Two of these bladed discs stand one behind the other at the main inlet of a turbopump, which must catch 180 l/s of nitrogen arriving at 11.8 l/s per cm²; that makes 1,200 a year. Each sits on a 17.05 mm steel shaft seat that turns at 60,000 rpm, counterclockwise seen from the inlet, and drives gas away from the inlet at up to an estimated 90 °C. Measured from the disc's outlet-side end, where the next disc's 29 mm hub touches, fixed vanes fill 0 to 4 mm outside a 32 mm bore, the next hub or shaft shoulder begins at 10.5 mm, as may further fixed vanes, and a fixed ring of 106 mm bore surrounds everything, while shocks can move the shaft 0.2 mm sideways.

Catching 180 l/s needs a wide swept ring. Blades from 54 to 104 mm diameter sweep 62 cm², which 62 × 11.8 = 730 l/s reaches, so a quarter must be caught. The tips clear the fixed ring by 1 mm, against 0.2 mm of shaft movement.

The 24 blades stand at 35° and rise in the direction of rotation, so their undersides strike gas towards the outlet. They are 5 mm high, which leaves 0.75 mm to the fixed vanes on either side. A 29 mm hub, 10.5 mm long, sets the spacing and passes through the vanes' bore.

The 17 mm bore is 0.05 mm smaller than the shaft seat, since speed and heat loosen the fit. At nominal sizes that stretches the bore by 0.3%, at most 0.05 / 17 × 71 GPa = 209 MPa. Each blade pulls on its root with 2810 × 6283² × (0.052² − 0.027²) / 2 = 110 MPa. Hence 7075-T6, turned and then five-axis milled through blade gaps open from both faces.

The model, in CadQuery:

```python
"""Upper steep rotor disc."""

from math import cos, radians, sin
import cadquery as cq

ANGLE = 35
ROTOR_H = 5
STATOR_H = 4
ROOT_D = 54
ROTOR_D = 104
HUB_D = 29
BLADES = 24
BLADE_T = 0.8
BLADE_EDGE = 0.4
BLADE_GAP = 0.75
HIGH_SEAT = 17

pitch = ROTOR_H + STATOR_H + 2 * BLADE_GAP
low = STATOR_H + BLADE_GAP
bore = HIGH_SEAT

middle = pitch - BLADE_GAP - ROTOR_H / 2
chord = (ROTOR_H + (BLADE_T - 2 * BLADE_EDGE) * cos(radians(ANGLE))) / sin(radians(ANGLE))
envelope = cq.Workplane("XY", origin=(0, 0, low)).circle(ROTOR_D / 2).extrude(ROTOR_H)
blade = (
    cq.Workplane("YZ", origin=(ROOT_D / 2 - 1, 0, middle))
    .transformed(rotate=(0, 0, ANGLE))
    .rect(chord, BLADE_T)
    .extrude(ROTOR_D / 2)
    .intersect(envelope)
)

rim = cq.Workplane("XY", origin=(0, 0, low)).circle(ROOT_D / 2).extrude(ROTOR_H)
disc = (
    cq.Workplane("XY")
    .circle(HUB_D / 2)
    .extrude(pitch)
    .union(rim)
    .cut(cq.Workplane("XY").circle(bore / 2).extrude(pitch))
    .edges(cq.selectors.RadiusNthSelector(0))
    .chamfer(0.5)
)
for k in range(BLADES):
    disc = disc.union(blade.rotate((0, 0, 0), (0, 0, 1), k * 360 / BLADES))

result = disc
```
